This part closes the battery bay in the flat underside of a robotic mower that is hosed clean, 30,000 a year. With the battery's middle as datum and x to the tail, the floor around the bay has M4 threaded inserts at x = -65, 0 and 61, each at y = ±67, and at (-74, 0) and (89, 0); a sponge ring, 3 mm thick and 5 mm wide, must be squeezed to 2 mm along an outline from x = -68 to 83 and y = ±60, whose two rear corners are cut off by 18 mm. Inside the ring a battery strap's screw heads stand 4.3 mm below the floor, and nothing may hang more than 12 mm below it.

The squeeze must not depend on how hard a dealer tightens eight screws. Round each 4.5 mm hole I therefore raise an 8.5 mm post, 2 mm above the flange, that seats on the mower's floor and fixes the gap. A rim 1.2 mm high stands just inside the sponge ring and locates it while the cover is offered up from below.

The middle is dished so that its inner face lies 5.5 mm below the floor, which clears the strap's screw heads by 1.2 mm. The lowest face is 8 mm down, inside the limit, and its sloping sides let the cover slide over turf. The two end screws sit in ears, 20 mm wide, so the whole flange needn't grow.

I mould it in glass-filled polypropylene with 2.5 mm walls: it is stiff between screws and indifferent to water. Everything draws straight up and down, so the tool needs no slides.

CAD program (CadQuery, mm):

```python
"""Battery cover, as it sits in the mower: x points to the tail and z up, the battery's middle is at x = 27, y = 0, and the floor's underside at z = 60."""

import math
import cadquery as cq

WALL = 2.5
M4_CLEAR = 4.5
FLOOR_Z = 60
HATCH, HATCH_SEAL, HATCH_ENDS, HATCH_GAP = (-47, 113, 74), (-41, 110, 60), (-47, 116), 2
HATCH_SCREWS = [(x, s * 67) for x in (-38, 27, 88) for s in (-1, 1)] + [(x, 0) for x in HATCH_ENDS]
GASKET_W = 5


def outline(corners, r):
    """A closed outline through corners (x, y), rounded by r."""
    return cq.Sketch().polygon([*corners, corners[0]]).vertices().fillet(r)


def lean(height, draft):
    return abs(height) * math.tan(math.radians(draft))


def prism(start, end, z0, z1):
    """The outline start at z0, drawn straight to the outline end at z1."""
    return (
        cq.Workplane("XY", origin=(0, 0, z0))
        .placeSketch(start, end.moved(cq.Location(cq.Vector(0, 0, z1 - z0))))
        .loft(ruled=True)
    )


def hatch_outline(size, inset=0.0):
    x0, x1, y = size[0] + inset, size[1] - inset, size[2] - inset
    c = 18 - inset * (2 - math.sqrt(2))
    corners = [(x0, y), (x1 - c, y), (x1, y - c), (x1, c - y), (x1 - c, -y), (x0, -y)]
    return outline(corners, max(8 - inset, 0.4))


def ends_outline(inset=0.0):
    """The strip that carries the two end screws."""
    x0, x1, y = HATCH_ENDS[0] - 7 + inset, HATCH_ENDS[1] + 7 - inset, 10 - inset
    return outline([(x0, -y), (x1, -y), (x1, y), (x0, y)], 7 - inset)


flange = FLOOR_Z - HATCH_GAP
edge_lean = lean(WALL, 3)

cover = prism(hatch_outline(HATCH), hatch_outline(HATCH, edge_lean), flange, flange - WALL)
cover = cover.union(prism(ends_outline(), ends_outline(edge_lean), flange, flange - WALL))
cover = cover.union(
    prism(hatch_outline(HATCH_SEAL, 4.5), hatch_outline(HATCH_SEAL, 4.5 + lean(5, 20)), flange - 1, flange - 6)
)

# the rim that locates the gasket
rim = (
    cq.Workplane("XY", origin=(0, 0, flange - 1))
    .placeSketch(hatch_outline(HATCH_SEAL, GASKET_W + 0.2))
    .extrude(2.2)
)
cover = cover.union(rim)

room = GASKET_W + 1.4
cover = cover.cut(
    prism(
        hatch_outline(HATCH_SEAL, room),
        hatch_outline(HATCH_SEAL, room + lean(4.7, 15)),
        flange + 1.2,
        flange - 3.5,
    )
)

# screw bosses, 8.5 across at the floor
boss_height = HATCH_GAP + 1
bosses = (
    cq.Workplane("XY", origin=(0, 0, flange - 1))
    .pushPoints(HATCH_SCREWS)
    .circle(8.5 / 2 + lean(boss_height, 3))
    .extrude(boss_height, taper=3)
)
screw_holes = (
    cq.Workplane("XY", origin=(0, 0, flange - 4))
    .pushPoints(HATCH_SCREWS)
    .circle(M4_CLEAR / 2)
    .extrude(HATCH_GAP + 5)
)
cover = cover.union(bosses).cut(screw_holes)

result = cover
```
